Please design the end wall of a transformer's oil tank, the one with the drain. The tank is 1080 mm long and 420 wide inside, and its side walls are 980 mm high.

The side walls are only 1.2 mm thick, and their ends butt against this part. It stands on a floor plate that projects 15 mm beyond the tank's inside all round, and a flat rim lies on its top edge. Outside, a drain boss 36 mm across sits on the centre line, 45 mm above the floor. It takes an M20 valve with a 12 mm bore. An earthing boss with a through thread sits 140 mm to one side at the same height; no oil may reach its thread.

The relief valve opens at 0.1 bar. With half a metre of oil above, the wall sees about 14 kPa at mid-height. The tank is sealed for life and must not weep. 120 a year.

Oil pressure and clean weld seams shape this wall. It is a flat plate of S235, 436 x 980 x 4 mm, laser-cut, with one hole.

It is 16 mm wider than the tank, so it passes each thin side wall by nearly 7 mm. The seam is then a fillet in a corner, which is easier to keep tight on 1.2 mm sheet than an edge weld. At the foot, the floor plate projects 11 mm beyond it for the same purpose.

At mid-height, a strip across the 420 mm width sees 0.014 x 420² / 8 / 2.67 = 116 MPa, about half the yield, so the plate needs no ribs.

The drain hole is 16 mm, wider than the valve's 12 mm bore, so it does not throttle the flow. At 45 mm up, the boss clears the floor by 27 mm and can be welded all round. Some 37 mm of oil stays below the hole. Behind the earthing boss the plate is left whole, which keeps oil from that thread.

CAD program (CadQuery, mm):

```python
"""Drain end."""

import cadquery as cq

TANK_W = 420
TANK_H = 980
TANK_END_T = 4
DRAIN_Z = 45


def make_tank_end():
    return cq.Workplane("XY").box(
        TANK_END_T, TANK_W + 16, TANK_H, centered=(False, True, False)
    )


drain = cq.Workplane("YZ").center(0, DRAIN_Z).circle(16 / 2).extrude(TANK_END_T)

result = make_tank_end().cut(drain)
```
